The spray tank of a drone must hold 15 litres of crop chemicals below its filler, drain from its lowest point and survive landings at eight times its weight; 200 are needed a year. With the origin midway between the legs, level with the tops of the rails that bear it, y towards the nose, two 14 mm rails run under it at x = ±130 and two cross it at y = ±130 with their axes at z = -25; legs of 18 mm, in 26 mm sockets near the top, stand at (±130, ±130); and the body's floor is at z = 144.5, with 5 mm flanges, 42 mm across, under it round each leg. Tees on the bearing rails stand 2 mm above them from y = ±100 to the legs. A flow meter under the nose rail reaches in to y = 117 between z = -33 and -55, and pump saddles on the tail rail reach in to y = -119. Six arms fold down outside the tank on hinges at z = 142, 236 mm from the centre, two of them at (±118, 204); their heels sweep 16 mm round the hinges. A welded filler neck, 78 mm across with a 68 mm spigot, must open upwards beyond the body's tail edge at y = -205, a welded outlet needs a 20 mm hole, and neither tank nor outlet may hang below z = -130.

Legs, rails and floor leave an awkward space, and 15 litres need nearly all of it. Rotational moulding in HDPE makes such a hollow shape in one piece, resists the chemicals and suits 200 a year. The mould parts on the centre plane, and both openings are cut afterwards. The wall is 2.5 mm, but the inside as drawn leaves only 1.7 mm at the foot of the belly's nose face. The mould shapes just the outside, so the moulder must be told to keep 2.5 mm there too.

The main body is 296 mm wide between the legs and 228 mm wide past them, with notched corners, and 138 mm high, just under the socket flanges. Its flat underside rests on the side rails. A belly 232 mm wide and 230 mm long hangs between the rails, 9 mm clear of the nose rail and 7 mm clear of the others. Its nose face stands at y = 114 at the top of the slope and above, 3 mm from the flow meter. A belly as long as it is wide would come within 1 mm of the meter, and such mouldings vary by about 1%, or 1.2 mm there. The shorter one costs about 0.03 litres and still leaves just over 15. The belly narrows to a sump at z = -116, with slopes of at least 25 degrees towards the outlet at y = 65.

The filler sits on a spout at y = -254, its top at z = 120. That is below the tank's roof, so air stays above the full liquid. The ledges round the belly are flat and may keep a film, which needs a rinse.

The part in FreeCAD (millimetres):

```python
"""Tank."""

import math
import FreeCAD as App
import Part
from FreeCAD import Vector

TANK_W, TANK_H, TANK_END_W, TANK_SIDE_L, TANK_TAIL = 296, 138, 228, 208, 175
TANK_NOSE, TANK_WALL = 205, 2.5  # 15 litres lie below the filler, with air above
TANK_CORNER, TANK_NOTCH, TANK_EDGE = 20, 10, 14
TANK_FACET, TANK_FACET_Y = (7, 38), 118  # bevels at the upper corners, growing from the legs to each end
BELLY_W, BELLY_CORNER, BELLY_H, SUMP_W, SUMP_Y, SUMP_H = 232, 60, 36, 48, 65, 116
BELLY_L, BELLY_Y = 230, -1  # the nose face stands 3 clear of the flow meter
FILLER_Y, SPOUT_W, SPOUT_TOP, SPOUT_CHIN, SPOUT_SLOPE = -254, 94, 120, 74, 15
FILLER_HOLE = 68
OUTLET_D = 20
X, Y, Z = Vector(1, 0, 0), Vector(0, 1, 0), Vector(0, 0, 1)


def rounded(corners, z):
    """A closed wire at height z through square corners, each given as x, y, radius."""
    arcs = []
    for i, (x, y, radius) in enumerate(corners):
        before, after = corners[i - 1], corners[(i + 1) % len(corners)]
        p = Vector(x, y, z)
        u = (Vector(before[0], before[1], z) - p).normalize()
        v = (Vector(after[0], after[1], z) - p).normalize()
        arcs.append((p + u * radius, p + (u + v) * (radius * (1 - math.sqrt(0.5))), p + v * radius))
    edges = []
    for i, (start, middle, end) in enumerate(arcs):
        edges.append(Part.Arc(start, middle, end).toShape())
        edges.append(Part.LineSegment(end, arcs[(i + 1) % len(arcs)][0]).toShape())
    return Part.Wire(edges)


def span(x0, x1, y0, y1, radius, z):
    """A rounded rectangle by its sides."""
    return rounded([(x0, y0, radius), (x1, y0, radius), (x1, y1, radius), (x0, y1, radius)], z)


def level_edges(part, z):
    return [e for e in part.Edges if all(abs(v.Z - z) < 0.01 for v in e.Vertexes)]


def tank_body(inset=0):
    """The tank's outside, or with an inset the room in it."""
    fall = (SUMP_H - BELLY_H) / ((BELLY_W - SUMP_W) / 2)
    knee = -BELLY_H + inset * (math.sqrt(1 + fall**2) - fall)

    # hangs between the rails and drains to the sump
    sections = []
    for y, z, width, length, corner in ((BELLY_Y, 10, BELLY_W, BELLY_L, BELLY_CORNER),
                                        (BELLY_Y, knee, BELLY_W, BELLY_L, BELLY_CORNER),
                                        (SUMP_Y, inset - SUMP_H, SUMP_W + 1.2 * inset, SUMP_W + 1.2 * inset, 20)):
        w, l = width / 2 - inset, length / 2 - inset
        sections.append(span(-w, w, y - l, y + l, corner - inset, z))
    belly = Part.makeLoft(sections, True, True)
    belly = belly.makeFillet(10 - inset, level_edges(belly, knee))

    r, back = SPOUT_W / 2 - inset, 20 - TANK_TAIL
    a, b = Vector(-r, back, 0), Vector(-r, FILLER_Y, 0)
    c, d = Vector(r, FILLER_Y, 0), Vector(r, back, 0)
    outline = Part.Wire([
        Part.LineSegment(a, b).toShape(),
        Part.Arc(b, Vector(0, FILLER_Y - r, 0), c).toShape(),
        Part.LineSegment(c, d).toShape(),
        Part.LineSegment(d, a).toShape(),
    ])
    spout = Part.Face(outline).extrude(Z * (SPOUT_TOP - inset))
    slope = App.Rotation(X, -SPOUT_SLOPE)
    chin_point = Vector(0, FILLER_Y - SPOUT_W / 2, SPOUT_CHIN) + slope.multVec(Z) * inset
    below = Part.makeBox(200, 300, 200, Vector(-100, -50, -200))
    spout = spout.cut(below.transformed(App.Placement(chin_point, slope).toMatrix()))
    faces = sorted(spout.Faces, key=lambda f: f.CenterOfMass.z)
    top, chin = (sorted(faces[k].Edges, key=lambda e: e.CenterOfMass.y)[:-1] for k in (-1, 0))
    spout = spout.makeFillet(6 - inset, top + chin)

    # the corners are notched for the legs
    w, s, e = TANK_W / 2 - inset, TANK_SIDE_L / 2 - inset, TANK_END_W / 2 - inset
    nose, tail = TANK_NOSE - inset, inset - TANK_TAIL
    corner, notch = TANK_CORNER - inset, TANK_NOTCH + inset
    plan = rounded([
        (w, -s, corner), (w, s, corner), (e, s, notch),
        (e, nose, corner), (-e, nose, corner), (-e, s, notch),
        (-w, s, corner), (-w, -s, corner), (-e, -s, notch),
        (-e, tail, corner), (e, tail, corner), (e, -s, notch),
    ], inset)
    body = Part.Face(plan).extrude(Z * (TANK_H - 2 * inset))
    body = body.makeFillet(TANK_EDGE - inset, level_edges(body, inset) + level_edges(body, TANK_H - inset))
    for way, reach in ((1, TANK_NOSE), (-1, TANK_TAIL)):
        for side in (1, -1):
            start = Vector(side * (TANK_END_W / 2 - TANK_FACET[0] / 2), way * TANK_FACET_Y, TANK_H - TANK_FACET[0] / 2)
            growth = (TANK_FACET[1] - TANK_FACET[0]) / (reach - TANK_FACET_Y)
            along = Vector(-side * growth / 2, way, -growth / 2).normalize()
            out = Vector(side, way * growth, 1).normalize()
            place = App.Placement(start - out * inset, App.Rotation(along, out.cross(along), out, "ZXY"))
            body = body.cut(Part.makeBox(120, 90, 30, Vector(0, -45, 0)).transformed(place.toMatrix()))
    body = body.fuse([belly, spout]).removeSplitter()
    for axis, level in ((Z, inset), (Y, tail)):  # roots of belly and spout
        pierced = [f for f in body.Faces if len(f.Wires) > 1 and abs(f.CenterOfMass.dot(axis) - level) < 0.01][0]
        root = [wire for wire in pierced.Wires if not wire.isSame(pierced.OuterWire)][0]
        body = body.makeFillet(3 + inset, root.Edges)
    return body


outside, room = tank_body(), tank_body(TANK_WALL)
tank = outside.cut(room)
tank = tank.cut(Part.makeCylinder(FILLER_HOLE / 2, 2 * TANK_WALL, Vector(0, FILLER_Y, SPOUT_TOP), -Z))
tank = tank.cut(Part.makeCylinder(OUTLET_D / 2, 2 * TANK_WALL, Vector(0, SUMP_Y, -SUMP_H), Z))

result = tank.removeSplitter()
Part.show(result)
```
